Gas reaches a vacuum pump from above or from the rear, and this upright piece joins both ways to the pipe that leads on to the pump. From its lower end, which a flat disc shuts, a rear stub meets it 28 mm up and the pump's branch pipe 133 mm up on the opposite side, both 42.4 × 2 mm stainless tube saddled to a 42.4 mm cylinder; a KF40 flange with a neck of the same tube sits on top, its sealing face at 198.5 mm and its neck 20 mm long. A stay bolted to the pump is welded to the riser's side, a quarter turn from both pipes: a 3 mm web on edge, 92 to 110 mm up. The customer hangs 5 kg on the stub, its centre 190 mm from the axis, there is vacuum inside, and 1,500 are made a year.

The flange, stub and branch are all 42.4 x 2 tube, so the riser is a length of the same stock: the necks butt without a step, and the saddles fit. Sawn to 178.5 mm, it puts the flange's face at its height.

Two 36 mm holes are milled through one wall each, on opposite sides. They are smaller than the tubes' 38.4 mm bore, which leaves a narrow rim of metal behind the weld and still 88% of the area.

The rear hole's lower edge is 10 mm above the shut end, so the foot of the tube is a small pot. Flakes or screws that fall down the foreline land there and not in the rotors.

The hanging load gives 49 N x 190 mm = 9.3 N m, or 3.8 MPa in the full tube. Even ten times that beside a hole would be harmless. Grade 304 welds easily and resists damp gas.

The part in build123d (millimetres):

```python
"""Inlet riser. Its shut lower end catches what falls down the foreline."""

from build123d import *

X = Vector(1, 0, 0)
Z = Vector(0, 0, 1)
ORIGIN = (0, 0, 0)
CUT = Mode.SUBTRACT
INLET_TOP = 443.5
REAR_PORT_Z = 273  # the rear stub's axis, above the floor
PUMP_Z = 240
HALF_H = 88
COVER_T = 10
INLET_D = 42.4
INLET_WALL = 2
INLET_ELBOW = 32
KF40_NECK = 20
RISER_Z = 245
TEE_HOLE = 36
FOOT_FLANGE_T = 8
COVER_TOP = PUMP_Z + HALF_H + COVER_T
INLET_BORE = INLET_D - 2 * INLET_WALL
RISER_L = INLET_TOP - KF40_NECK - RISER_Z
BRANCH_Z = COVER_TOP + FOOT_FLANGE_T + INLET_ELBOW


def facing(at, way=Z, across=None):
    """The place at a point, with its z along a way."""
    return Location(Plane(origin=at, x_dir=across, z_dir=way))


def rod(d, length, places=(ORIGIN,), way=Z, mode=Mode.ADD):
    with Locations(*[facing(p, way) for p in places]):
        Cylinder(d / 2, length, align=(Align.CENTER, Align.CENTER, Align.MIN), mode=mode)


def drill(d, depth, places=(ORIGIN,), way=Z):
    rod(d, depth, places, way, CUT)


def ring(d, bore, length):
    with BuildPart() as piece:
        rod(d, length)
        if bore:
            drill(bore, length)
    return piece.part


with BuildPart() as riser:
    add(ring(INLET_D, INLET_BORE, RISER_L))
    drill(TEE_HOLE, INLET_D, [(0, 0, REAR_PORT_Z - RISER_Z)], X)
    drill(TEE_HOLE, INLET_D, [(0, 0, BRANCH_Z - RISER_Z)], -X)

result = riser.part
```
